Job: close the underside of a pool cleaner's foot, carry its turning disc and hold a soft foot pad. Datum: floor at Z 0, Z on the disc's axis, X forward; mm.
- Foot: four bosses, 7.5 across, end at Z 9.7 on radius 46.5, at 67.5, 112.5, 247.5 and 292.5 degrees, for 3.5 screws with 6.5 heads. Its flange's underside is at Z 17.5; a ring 109.2 across hangs from it to Z 15.5.
- Disc: bore 117, underside at Z 10, collar up to Z 16.5; it must turn freely.
- Pad: eight channels at 0, 45, 90 degrees and so on need a roof at Z 7. Its hollow blocks between them must breathe. Its lip grips inward to radius 66.6, between Z 8.2 and 9.5. Its centre web, 109.6 across, fills Z 7 to 9, but for a recess 11.4 across round each of the four screws.
- A baffle 43.4 wide, reaching X 46.8 with an ear to X 54.1, and a hammer 42 x 37 must pass through from below.
- When the cleaner is lifted out, the disc drags on this part with at most 52 N.
- Pool water; 50,000 a year.

One moulding can be axle, shelf and roof if its levels are stepped. The flange lies at Z 7 to 9.5 and roofs the pad's channels. On it a ring with a land 1.4 mm wide at Z 10 carries the disc, so the disc rubs on a line and not on the whole face.

The neck is 115 mm across, about 1 mm off the disc's bore all round, and rises to the foot's flange, where it runs round the hanging ring.

The foot's bosses stand in four wells, which fix the sole's angle before any screw is in, but for a half turn: the sole also seats back to front, and then the baffle can't pass. So the mouth's notch for the ear must point forward before the screws go in. Each well has a 2 mm floor for the screw's head. A pull of 52 N, shared evenly, is 13 N a screw.

The edge is cut down to Z 8.2 outside radius 66.5, for the pad's lip. Eight 3 mm vents serve the hollow blocks. The mouth is a slot of 84 x 56 mm with 0.5 mm of room added round the baffle's outline.

It is injection moulded in ASA, parted on its stepped underside.

The part in build123d (millimetres):

```python
"""Sole. Its neck is the disc's axle. Its low flange roofs the pad's channels and carries the disc on a ring."""

import math
from build123d import *

WALL = 2.5
DISC_Z = 10
FLANGE_TOP = 20
LEG_FRONT = 49.3
CLEAR_D = 3.9
BOSS_D = 7.5
SCREW_R, SCREW_ANGLES, SCREW_Z, WELL_FLOOR, WELL_R = 46.5, (67.5, 112.5, 247.5, 292.5), 7.7, 2, 5.5
NECK_R, SOLE_R, SOLE_RIM_T, SOLE_RING_R = 57.5, 69, 1.2, 64.5
MOUTH, MOUTH_X, MOUTH_PLAY = (84, 56), -3, 0.5
VENT_D, VENT_R = 3, 60.5
PAD_LIP = 2.4
PAD_WEB = 2
CHANNELS = 8
CHANNEL_H = 7
BAFFLE_HALF = 21.7
BAFFLE_FRONT = LEG_FRONT - WALL
EAR_END, EAR_HALF = 54.1, (7, 2.8)


def sin(degrees):
    return math.sin(math.radians(degrees))


def cos(degrees):
    return math.cos(math.radians(degrees))


STANDING = (Align.CENTER, Align.CENTER, Align.MIN)
FLANGE_Z = FLANGE_TOP - WALL
SOLE_SCREWS = [(SCREW_R * cos(a), SCREW_R * sin(a)) for a in SCREW_ANGLES]
SOLE_Z = CHANNEL_H + PAD_WEB
SOLE_STEP_R = NECK_R - WALL - 0.1


def outline(points):
    """A face through these corners; a third number rounds that corner."""
    with BuildSketch() as sketch:
        with BuildLine():
            Polyline([p[:2] for p in points], close=True)
        make_face()
        for x, y, radius in (p for p in points if len(p) == 3):
            fillet(sketch.vertices().sort_by_distance((x, y, 0))[0], radius)
    face = sketch.face()
    return face if face.normal_at().Z > 0 else -face


def turned(points):
    """An outline of radii and heights, revolved about Z."""
    with BuildPart() as part:
        revolve(Plane.XZ * outline(points), Axis.Z)
    return part.part


def mouth(ear_end):
    """The intake through pad and sole. The baffle and the hammer come out by it, with only the baffle's screw undone."""
    front = BAFFLE_FRONT + MOUTH_PLAY
    half = [(x, -y - MOUTH_PLAY) for x, y in ((0, BAFFLE_HALF), (front, BAFFLE_HALF), (front, EAR_HALF[0]), (ear_end, EAR_HALF[1]))]
    with BuildSketch() as sketch:
        with Locations((MOUTH_X, 0)):
            SlotOverall(*MOUTH)
        add(outline([*half, *[(x, -y) for x, y in reversed(half)]]))
    return sketch.sketch


top, flange, rim, rebate = SOLE_Z + WALL, CHANNEL_H + WALL, CHANNEL_H + SOLE_RIM_T, SOLE_R - PAD_LIP - 0.1
with BuildPart() as sole:
    add(turned([(0, SOLE_Z), (SOLE_STEP_R - 0.1, SOLE_Z), (SOLE_STEP_R, CHANNEL_H), (SOLE_R, CHANNEL_H), (SOLE_R - 0.05, rim), (rebate, rim), (rebate - 0.05, flange),
                (SOLE_RING_R + 1.2, flange), (SOLE_RING_R + 0.7, DISC_Z), (SOLE_RING_R - 0.7, DISC_Z), (SOLE_RING_R - 1.2, flange),
                (NECK_R + 0.1, flange, 0.6), (NECK_R - 0.1, FLANGE_Z, 0.6), (NECK_R - WALL, FLANGE_Z), (NECK_R - WALL - 0.15, top), (0, top)]))
    extrude(Pos(0, 0, SOLE_Z) * mouth(EAR_END + MOUTH_PLAY), WALL, dir=(0, 0, 1), taper=-2, mode=Mode.SUBTRACT)
    # air leaves the pad's hollow blocks through these vents
    with Locations((0, 0, CHANNEL_H)), PolarLocations(VENT_R, CHANNELS, 180 / CHANNELS):
        Cylinder(VENT_D / 2, WALL, align=STANDING, mode=Mode.SUBTRACT)
    # the foot's bosses stand in these wells, which clock the sole, but for a half turn
    floor, well = SCREW_Z + WELL_FLOOR, BOSS_D / 2 + 0.1
    with Locations(SOLE_SCREWS):
        add(turned([(0, SCREW_Z), (WELL_R - 0.2, SCREW_Z, 0.5), (WELL_R, SOLE_Z), (0, SOLE_Z)]))
        add(turned([(0, SCREW_Z), (CLEAR_D / 2, SCREW_Z), (CLEAR_D / 2, floor), (well, floor), (well + 0.3, top), (0, top)]), mode=Mode.SUBTRACT)

result = sole.part
```
